The thumb's exoskeleton arm has a metal beam at its root and a forked elbow at its end. This link joins them in a straight line. Datum: the elbow's axis, x forward, y along that axis.

- Beam: a tang 5 mm wide (y) and 6 mm high, from x −51 to −37, with M2 cross threads at x −47 and −41, reached from the +y side.
- Fork: a slot 8.3 mm wide between cheeks 14 mm high, from x −16 to its floor at x −9; an M2 screw crosses it at x −12.5. Its head passes the +y cheek and bears on this link; its thread is in the elbow's cover, which it holds on outside the −y cheek.
- Moment: up to 0.48 N m in the plane of the arm, reversing. No play may be felt.
- A ribbon cable 3.6 × 0.6 mm runs along the underside and must not slip.
- Weight on the thumb counts.
- Ten a year.

Play is the main risk, since the moment reverses whenever a virtual object is touched. Both joints are therefore bonded with epoxy. The tang's two screws only hold it while the epoxy cures; the fork's screw also keeps the elbow's cover on, and must stay.

The link is printed solid in ABS, lying on its side, so the tang pries along the layers and not between them. The socket is 0.3 mm larger than the tang each way, for the epoxy. It bears about 480 / (5 × 14² / 4) = 2 MPa, which ABS and epoxy carry easily. Its mouth is chamfered, and two countersunk holes on the +y side lead to the tang's threads.

The body is 13 × 13.5 mm, which leaves walls of at least 3.6 mm round the socket. Forward it narrows to a tenon 8 mm thick that stops on the fork's floor.

Under the body a small tongue leaves a 0.5 mm gap, open at one side. The 0.6 mm ribbon slides in and is pinched.

CAD program (build123d, mm):

```python
"""Thumb link."""

from build123d import *

THUMB_FORE = 54
M2_FREE = 2.2
M2_SINK = 4.5
PLAY = 0.15
BEAM_W = 5
TANG_H, TANG_L, TANG_SCREWS = 6, 14, (4, 10)
SLEEVE_W = 13
SLEEVE_H = 13.5
SLEEVE_R = 1.5
SLEEVE_BLEND = 0.8
THUMB_SLEEVE_GAP = 3
GRIP_SIZE, GRIP_GAP, GRIP_X = (3, 7, 1.8), 0.5, {"index": 26, "thumb": -21}  # the tongue that pinches the ribbon: size, gap and x; this link uses the thumb's
FORK_GAP = 8.3
FORK_TAIL = -16
FORK_ROOT = -9
FORK_SCREW_X = -12.5
FORK_TENON_Y = (-FORK_GAP / 2, FORK_GAP / 2 - 2 * PLAY)
FAR_SIDE = {"index": -1, "thumb": 1}  # along y, the side from which the tang screws go in; this link uses the thumb's
CHAIN = (6, 0.6, 0.6)  # the ribbon's cores, thickness and pitch
Y = Vector(0, 1, 0)
CUT = Mode.SUBTRACT


def ends(size):
    """From and to; a single number is a width about the origin."""
    return sorted(size) if isinstance(size, (tuple, list)) else (-size / 2, size / 2)


def block(x, y, z, mode=Mode.ADD):
    spans = [ends(size) for size in (x, y, z)]
    with Locations(tuple(sum(span) / 2 for span in spans)):
        Box(*(hi - lo for lo, hi in spans), mode=mode)


def bar(x, y, z, radius, at=Location(), mode=Mode.ADD):
    """A prism along x with rounded long edges."""
    (x0, x1), (y0, y1), (z0, z1) = ends(x), ends(y), ends(z)
    with BuildSketch(Plane(at * Plane.YZ.offset(x0).location)) as section:
        with Locations(((y0 + y1) / 2, (z0 + z1) / 2)):
            RectangleRounded(y1 - y0, z1 - z0, radius)
    extrude(section.sketch, amount=x1 - x0, dir=Plane(at).x_dir, mode=mode)


def rod(d, at, way, length, mode=Mode.ADD):
    with Locations(Plane(at, z_dir=way)):
        Cylinder(d / 2, length, align=(Align.CENTER, Align.CENTER, Align.MIN), mode=mode)


def hole(d, at, way, depth, mouth=0):
    """A hole from a face; mouth is the diameter of its 90 degree countersink or lead-in."""
    rod(d, at, way, depth, CUT)
    if mouth:
        with Locations(Plane(at, z_dir=way)):
            Cone(mouth / 2, d / 2, (mouth - d) / 2, align=(Align.CENTER, Align.CENTER, Align.MIN), mode=CUT)


def across(sketch, y, mode=Mode.ADD):
    """Extrudes a side view (x, z) over the span y."""
    y0, y1 = ends(y)
    extrude(Plane.XZ.offset(-y0) * sketch, amount=y1 - y0, dir=Y, mode=mode)


def tang_socket(at, side):
    """The slot for a beam's tang, which is bedded in epoxy: the filled gaps carry the arm's moment both ways without play, at about 2 MPa.
    Two screws draw the tang against the wall on their side, and hold it while the epoxy cures."""
    slot = at * Pos(0, -side * PLAY, 0)
    bar((0, TANG_L + 0.5), BEAM_W + 2 * PLAY, TANG_H + 2 * PLAY, 0.1, slot, CUT)
    with BuildSketch(Plane(slot * Plane.YZ.location), mode=Mode.PRIVATE) as mouth:
        Rectangle(BEAM_W + 2 * PLAY + 1, TANG_H + 2 * PLAY + 1)
    extrude(mouth.sketch, amount=1, dir=Plane(at).x_dir, taper=45, mode=CUT)
    for x in TANG_SCREWS:
        hole(M2_FREE, (at * Pos(x, side * SLEEVE_W / 2, 0)).position, -side * Y, SLEEVE_W / 2, M2_SINK)


def ribbon_grip(x, face):
    """A tongue under the face; the ribbon slides in from the side, and is pinched."""
    length, width, drop = GRIP_SIZE
    span = (x - length / 2, x + length / 2)
    block(span, width, (face - drop, face))
    block(span, (CHAIN[0] * CHAIN[2] / 2 + PLAY, -width), (face - GRIP_GAP, face), CUT)


def fore_sleeve(sleeve, rear):
    """The sleeve that ends in the tenon for the elbow fork. The tenon stops on the fork's root, and is bonded to both cheeks with epoxy."""
    bar((rear, FORK_TAIL - PLAY), SLEEVE_W, SLEEVE_H, SLEEVE_R)
    fillet(sleeve.faces().sort_by(Axis.X)[0].edges(), SLEEVE_BLEND)
    with BuildSketch(mode=Mode.PRIVATE) as tenon:
        with Locations((FORK_ROOT, 0)):
            RectangleRounded(FORK_ROOT - FORK_TAIL + 2, SLEEVE_H, 1, align=(Align.MAX, Align.CENTER))
    across(tenon.sketch, FORK_TENON_Y)
    hole(M2_FREE, (FORK_SCREW_X, FORK_GAP / 2, 0), -Y, FORK_GAP)


rear = THUMB_SLEEVE_GAP - THUMB_FORE
with BuildPart() as link:
    fore_sleeve(link, rear)
    tang_socket(Pos(rear, 0, 0), FAR_SIDE["thumb"])
    ribbon_grip(GRIP_X["thumb"], -SLEEVE_H / 2)

result = link.part
```
